The right arm of a small robot toy: it hangs loose while the robot walks, and pushes it up off the floor after a fall.

Distances run outward from the robot's middle along the shoulder axis. The arm turns on a 4.2 mm acetal rod that ends at 49.0. A 2 mm stud in the rod's end keeps it on; the stud's head is 3.2 across and 0.8 high, with its underside at 53.2. The rod's driving fin points forward, is 2.4 thick, spans radius 3.8 to 8.5 and reaches out to 46.0. The arm should swing freely by 50° or more each way before the fin drives it.

Leg pins reach out to 36.4, and the display case allows 60. The hand must press on the floor at least 75 from the axis. Torque is up to 0.143 N m, and the arm knocks on hard floors. 100,000 a year.

One moulded ABS shell, open toward the body, makes the whole arm: shoulder, elbow, forearm and a slotted hand. ABS takes the knocks, and 1.5 mm walls keep it light. The shell starts at 43 and is about 11 mm deep, so it ends near 54, inside the case. The hand's edge is 88 mm from the axis.

The fin enters from the open side. Two ribs, 1.2 thick, stand above and below the axis and leave it about 63° each way. The fin meets them close to the sleeve, about 4 mm out, with 143 / 4 = 36 N. A rib is some 5 mm deep there, so the shear is about 6 MPa. The push also bends the rib across its 1.2 mm, and that counts for more. The other rib and two shallower spokes, front and back, help to hold the sleeve, so the rib carries about a third of the torque, 48 N mm. Roughly half of that, 24 N mm, bends it beside the sleeve. Its section modulus is 5 × 1.2² / 6 = 1.2 mm³, so the stress is about 20 MPa, half of the 40 or so at which ABS yields.

The sleeve has a 4.4 bore, 0.2 of play on the rod. Its floor lies between rod end and stud head with 0.2 to spare on each side, so the arm cannot bind. The head is sunk in a 3.5 mm recess.

The model, in CadQuery:

```python
"""Right arm, in side view: x is back, y is up, and the shoulder axis is the z axis.
z = 0 is the shell's open rim, 43 from the robot's middle, and outward is -z. The left arm is drawn first, with outward +z, and mirrored."""

import math
from itertools import accumulate
import cadquery as cq

DRAFT = 1.0
RIB_DRAFT = 0.6
SHUT_OFF = 3.0  # draft where steel shuts on steel
GAP = 0.3  # end play between moulded faces
RUN = 0.2
LEAD = 0.3  # lead-in chamfer
SHAFT_D = 2.0


def polar(radius, angle, about=(0, 0)):
    """A place in side view, so many degrees forward from straight up."""
    return about[0] - radius * math.sin(math.radians(angle)), about[1] + radius * math.cos(math.radians(angle))


STUD_HEAD_D = 3.2
STUD_HEAD_H = 0.8
ARM_T = 11
SHOULDER_R = 13.8
WINDOW_R = 7.2
ELBOW_AT = (8.8, -42)
ELBOW_R = 10.8
HAND_AT = (-14, -75.8)
HAND_R = 11.2
SHOULDER_DRUM = (SHOULDER_R, ARM_T + 0.4, 8, (0, 0))  # radius, depth, radius of its edge, place
UPPER_ARM = [(-5, -1), (-10, -10), (-8.5, -22), (-4, -33), (3, -42), (13, -42), (19.3, -35), (20, -24), (16.5, -12.5), (8, -1)]
UPPER_ARM_CROWN = [(1, -8), (-0.8, -13), (1, -22), (3.5, -28), (6, -31.5), (8.5, -31.5), (10, -29), (10, -23), (8, -14), (4.5, -8)]
FOREARM = [(1, -43), (-7.5, -49), (-13.5, -58), (-16, -68), (-11, -75), (-1.5, -71), (6.5, -63), (10.5, -54), (9, -45)]
FOREARM_CROWN = [(0.3, -52.5), (-2.3, -54.5), (-5.5, -59.5), (-8.3, -65.5), (-8, -67), (-5.5, -65.5), (-1.5, -61), (1.6, -56.5), (2, -53.5)]
HAND_SLOT_ANGLE, HAND_SLOT_W, ARM_WALL, SPOKE_TOP = 137, 1.6, 1.5, 6.4
ROD_D = 4.2
ARM_HUB_D = 5.4
FIN_REACH = 3
SPOKE_T = 1.2
ARM_SLEEVE_D, ARM_HUB_X, ARM_SEAT = 6.8, GAP, 6.2  # the arm turns on the rod's full diameter


def turned(profile, at=(0, 0)):
    """A round body from its half section (radius, height)."""
    return cq.Workplane("XZ", origin=(*at, 0)).polyline(profile).close().revolve(360, (0, 0), (0, 1))


def whole(half):
    """A symmetric outline from its right half, which starts and ends on the middle line."""
    return half + [(-x, y) for x, y in half[-2:0:-1]]


def inset(points, by):
    """The points of a closed outline, moved inward."""
    around = list(zip(points[-1:] + points[:-1], points, points[1:] + points[:1]))
    sense = math.copysign(1, sum(p[0] * q[1] - q[0] * p[1] for _, p, q in around))
    ways = [
        ((cq.Vector(p) - cq.Vector(o)).normalized() + (cq.Vector(q) - cq.Vector(p)).normalized()).normalized()
        for o, p, q in around
    ]
    return [(p[0] - sense * by * way.y, p[1] + sense * by * way.x) for p, way in zip(points, ways)]


def curve(points, height, spaced_as):
    """A smooth closed curve through the points."""
    knots = [0.0, *accumulate(math.dist(p, q) for p, q in zip(spaced_as, spaced_as[1:] + spaced_as[:1]))]
    edge = cq.Edge.makeSpline([cq.Vector(x, y, height) for x, y in points], periodic=True, parameters=knots)
    return cq.Wire.assembleEdges([edge])


def dome(rim, crown, depth, wall=0.0, fullness=2.3, sweep=82):
    """A smooth dome that rises from the outline rim to the flat outline crown, with draft all the way.
    With wall it is the room inside it."""
    start, height = inset(rim, wall) if wall else rim, depth - wall
    end = inset(crown, wall * math.cos(math.radians(sweep))) if wall else crown
    turns = [math.radians(sweep) * k / 200 for k in range(201)]
    ups = [(math.sin(t) / math.sin(turns[-1])) ** (2 / fullness) for t in turns]
    ins = [(1 - math.cos(t) ** (2 / fullness)) / (1 - math.cos(turns[-1]) ** (2 / fullness)) for t in turns]
    reaches = [math.dist(p, q) for p, q in zip(rim, crown)]
    lean, tall = min(0.2, 0.04 * depth / min(reaches)), max(1, 0.6 * depth / max(reaches))
    profile = [(lean * up + (1 - lean) * way, up) for way, up in zip(ins, ups)]
    run = [0, *accumulate(math.hypot(p[0] - q[0], tall * (p[1] - q[1])) for p, q in zip(profile, profile[1:]))]
    sections = []
    for k in range(8):
        way, up = min(zip(run, profile), key=lambda row: abs(row[0] - run[-1] * k / 7))[1]
        points = [(p[0] + (q[0] - p[0]) * way, p[1] + (q[1] - p[1]) * way) for p, q in zip(start, end)]
        sections.append(curve(points, height * up, rim))
    return cq.Workplane(obj=cq.Solid.makeLoft(sections))


def arm_drum(radius, depth, edge, at, wall=0.0):
    """A round boss of the arm with a domed edge, or the room in it."""
    r, h = radius - wall, depth - wall
    body = turned([(0, 0), (r, 0), (r - h * math.tan(math.radians(2 * DRAFT)), h), (0, h)], at)
    return body.faces(">Z").edges().fillet(edge - wall)


def hand_slot(width):
    """The slot from the middle of the hand out through its edge."""
    length = HAND_R + 3
    return (
        cq.Workplane(origin=(*polar(length / 2, HAND_SLOT_ANGLE, HAND_AT), 0))
        .slot2D(length + width, width, HAND_SLOT_ANGLE + 90)
        .extrude(ARM_T, taper=-DRAFT)
    )


def spokes(plane, edge, width, height):
    """Two opposite spokes of the shoulder, from their lower edge."""
    outline = whole([*edge, (SHOULDER_R, ARM_T), (WINDOW_R + 0.05, ARM_T), (WINDOW_R - 0.2, SPOKE_TOP), (0, SPOKE_TOP)])
    drafted = cq.Workplane().rect(width, height).extrude(ARM_T, taper=-RIB_DRAFT)
    return cq.Workplane(plane).polyline(outline).close().extrude(1, both=True).intersect(drafted)


def make_left_arm():
    """One shell, open toward the body: shoulder, upper arm, elbow, forearm and slotted hand."""
    drums = [SHOULDER_DRUM, (ELBOW_R, ARM_T, 7, ELBOW_AT), (HAND_R, ARM_T - 1.2, 2.5, HAND_AT)]
    upper_arm = (UPPER_ARM, UPPER_ARM_CROWN, ARM_T - 1.4)
    forearm = (FOREARM, FOREARM_CROWN, ARM_T - 2)

    rooms = arm_drum(*drums[0], ARM_WALL)
    for drum in drums[1:]:
        rooms = rooms.union(arm_drum(*drum, ARM_WALL))
    # the hand's slot has walls of its own
    rooms = rooms.cut(hand_slot(HAND_SLOT_W + 2 * ARM_WALL))
    rooms = rooms.union(cq.Workplane(origin=(0, 0, SPOKE_TOP)).circle(WINDOW_R).extrude(ARM_T, taper=-SHUT_OFF))
    # the shoulder's spokes; the upright ones are the two ribs that the rod's fin meets
    rooms = rooms.cut(spokes("YZ", [(0, 1.5), (3, 1.5), (6, 0), (SHOULDER_R, 0)], SPOKE_T, 40))
    rooms = rooms.cut(spokes("XZ", [(0, FIN_REACH + 1), (SHOULDER_R, FIN_REACH + 1)], 40, SPOKE_T))

    limb_rooms = dome(*upper_arm, wall=ARM_WALL).union(dome(*forearm, wall=ARM_WALL), clean=False)
    for radius, _, _, at in drums:
        limb_rooms = limb_rooms.cut(
            cq.Workplane(origin=(*at, 0)).circle(radius + 0.1).extrude(ARM_T, taper=-DRAFT), clean=False
        )

    arm = dome(*upper_arm).union(dome(*forearm), clean=False).cut(limb_rooms, clean=False)
    for drum in drums:
        arm = arm.union(arm_drum(*drum), clean=False)
    arm = arm.cut(rooms, clean=False).cut(hand_slot(HAND_SLOT_W), clean=False)

    # hub: a sleeve on the rod's end, and a boss in which the stud's head is sunk
    sleeve, boss = ARM_SLEEVE_D / 2, ARM_HUB_D / 2
    hub = turned([(0, ARM_HUB_X), (sleeve - 0.1, ARM_HUB_X), (sleeve, SPOKE_TOP), (boss, SPOKE_TOP + 1), (boss - 0.1, ARM_T), (0, ARM_T)])
    r = (ROD_D + RUN) / 2
    rod_bore = turned([(0, ARM_HUB_X), (r + LEAD / 2, ARM_HUB_X), (r, ARM_HUB_X + LEAD), (r, ARM_SEAT), (0, ARM_SEAT)])
    shaft_hole = (
        cq.Workplane(origin=(0, 0, ARM_SEAT)).circle((SHAFT_D + GAP) / 2).extrude(ARM_T - ARM_SEAT, taper=-RIB_DRAFT)
    )
    head_recess = cq.Workplane(origin=(0, 0, ARM_T)).circle((STUD_HEAD_D + GAP) / 2).extrude(-STUD_HEAD_H - RUN)
    return (
        arm.union(hub, clean=False)
        .cut(rod_bore, clean=False)
        .cut(shaft_hole, clean=False)
        .cut(head_recess, clean=False)
    )


result = make_left_arm().mirror("XY").clean()
```
